This guard closes the way in to a robotic mower's cutter between the right rear wheel and the skirt. Datum: ground under the middle of the rear axle; x forward, y left, z up, mm.
- Hangs from the body's flat underside at z 141, which ends at y -131; blind screw bosses at (140, -117) and (182, -117)
- Rear tyre behind it: radius 106 about z 106, y -216 to -166
- Skirt ribs outside it, no nearer than y -213 at z 141
- Cutter shield inside it: reaches y -130 and rises 81 from its lowest place
- Must reach down to about 50 above the ground
- If it grounds on a root, 110 N (half the mower's weight) pushes up in the middle of its foot
- Wet clippings, stones, hose water
- One per mower, 20,000 a year

The guard has to fill a space about 85 mm long and 55 mm wide, yet it can only be screwed on from one side. I make it a hollow box with 3 mm walls, open at the top, with a 3 mm flange reaching in under the body. PP-GF30 is stiff, cheap and takes up hardly any water. A two-plate mould forms it.

The load case is the root. 110 N acts 46 mm outside the body's edge and bends the flange there with 5.1 N m. A bare flange, 72 × 3 mm, would see 47 MPa. Two gussets, 2.5 mm thick and about 18 mm deep at that edge, carry the moment instead.

The foot is 47 mm above the ground. Its lower rear corner is cut back and filled with nine upright fins. The back wall keeps about 12 mm from the tyre. An open box would hold water, so the floor has a 5 mm drain.

CAD program (FreeCAD, mm):

```python
"""Side guard."""

import math
import FreeCAD as App
import Part
from FreeCAD import Vector

DRAFT, RIB_DRAFT = 1, 0.5
SHELL_WALL = 3
TRIM_WALL = 2.5
CLEAR = 4.6
MID_FLOOR_Z = 141
SIDE_GUARD_SCREWS = [(140, -117), (182, -117)]
GUARD_PLAN, GUARD_FOOT, GUARD_STEP = [(119, -205, 6), (203, -205, 6), (203, -150, 6), (119, -150, 6)], 47, 104
GUARD_SIDE, GUARD_FINS = [(105, 84), (139, GUARD_FOOT, 6), (220, GUARD_FOOT), (220, 200), (105, 200)], 9


def oblong(length, width, at=(0, 0)):
    return [(at[0] + a * length / 2, at[1] + b * width / 2) for a, b in ((-1, -1), (1, -1), (1, 1), (-1, 1))]


def slope(angle):
    return math.tan(math.radians(angle))


def outline(corners, inset=0, z=0):
    """The closed wire through rounded corners, drawn inset inside them at height z."""
    if sum(a[0] * b[1] - b[0] * a[1] for a, b in zip(corners, corners[1:] + corners[:1])) < 0:
        corners = corners[::-1]
    spots, turns = [Vector(c[0], c[1], z) for c in corners], []
    for k, corner in enumerate(corners):
        come, go = (spots[k] - spots[k - 1]).normalize(), (spots[(k + 1) % len(spots)] - spots[k]).normalize()
        bend = math.atan2(come.cross(go).z, come.dot(go))
        inward = Vector(0, 0, 1).cross(come + go).normalize()
        tip = spots[k] + inward * (inset / math.cos(bend / 2))
        if len(corner) < 3 or not corner[2] or abs(bend) < 1e-6:
            turns.append([tip])
            continue
        radius = max(corner[2] - math.copysign(1, bend) * inset, 0.3)
        leg = radius * math.tan(abs(bend) / 2)
        turns.append([tip - come * leg, tip + inward * math.copysign(radius / math.cos(bend / 2) - radius, bend), tip + go * leg])
    edges = []
    for turn, after in zip(turns, turns[1:] + turns[:1]):
        if len(turn) > 1:
            edges.append(Part.Arc(*turn).toShape())
        edges.append(Part.LineSegment(turn[-1], after[0]).toShape())
    return Part.Wire(edges)


def prism(corners, z0, z1, draft=DRAFT, inset=0):
    """An outline at z0, extruded to z1 and narrowing by the draft."""
    if not draft:
        return Part.Face(outline(corners, inset, z0)).extrude(Vector(0, 0, z1 - z0))
    return Part.makeLoft([outline(corners, inset, z0), outline(corners, inset + abs(z1 - z0) * slope(draft), z1)], True, True)


SIDE_VIEW = App.Placement(Vector(0, 0, 0), App.Rotation(Vector(1, 0, 0), 90))
END_VIEW = App.Placement(Vector(0, 0, 0), App.Rotation(Vector(1, 1, 1), 120))


def side_guard_body(depth, top):
    upper = prism(GUARD_PLAN, top, GUARD_STEP + depth, inset=depth - 1.5 - (top - MID_FLOOR_Z) * slope(DRAFT))
    lower = prism(GUARD_PLAN, GUARD_STEP + depth, GUARD_FOOT - 1, inset=depth + 0.6)
    side = prism(GUARD_SIDE, 100, 250, 0, inset=depth).transformed(SIDE_VIEW.toMatrix())
    return upper.fuse(lower).common(side)


(back, outer, _), (front, inner, _) = GUARD_PLAN[0], GUARD_PLAN[2]
guard = side_guard_body(0, MID_FLOOR_Z)
flange = prism([(back + 6, inner - 2), (front - 6, inner - 2), (front - 6, inner + 42, 8), (back + 6, inner + 42, 8)], MID_FLOOR_Z, MID_FLOOR_Z - SHELL_WALL)

fin_side = prism([(back, 90), (back, GUARD_FOOT + 4, 16), (back + 40, GUARD_FOOT), (back + 40, 90)], 100, 250, 0)
fin = prism(oblong(21, 2.4, (back + 12, (outer + inner) / 2)), GUARD_FOOT + 24, GUARD_FOOT + 1, RIB_DRAFT)
fin = fin.common(fin_side.transformed(SIDE_VIEW.toMatrix()))
fins = [fin.translated(Vector(0, 5.2 * (k - (GUARD_FINS - 1) / 2), 0)) for k in range(GUARD_FINS)]

gusset_end = prism([(inner - 1, GUARD_STEP + 2), (inner + 38, MID_FLOOR_Z - SHELL_WALL + 0.5), (inner + 38, MID_FLOOR_Z), (inner - 1, MID_FLOOR_Z)], 100, 250, 0)
gusset_end = gusset_end.transformed(END_VIEW.toMatrix())
gussets = [
    prism(oblong(TRIM_WALL, 42, (x, inner + 19)), MID_FLOOR_Z - 1, GUARD_STEP, RIB_DRAFT).common(gusset_end)
    for x in (back + 11, front - 11)
]

guard = guard.fuse(flange).multiFuse(fins + gussets)
guard = guard.cut(side_guard_body(SHELL_WALL, MID_FLOOR_Z + 2))
for x, y in SIDE_GUARD_SCREWS:
    guard = guard.cut(Part.makeCylinder(CLEAR / 2, SHELL_WALL, Vector(x, y, MID_FLOOR_Z - SHELL_WALL)))
guard = guard.cut(Part.makeCylinder(5 / 2, SHELL_WALL, Vector(front - 12, inner - 10, GUARD_FOOT)))  # drain

result = guard.removeSplitter()
Part.show(result)
```
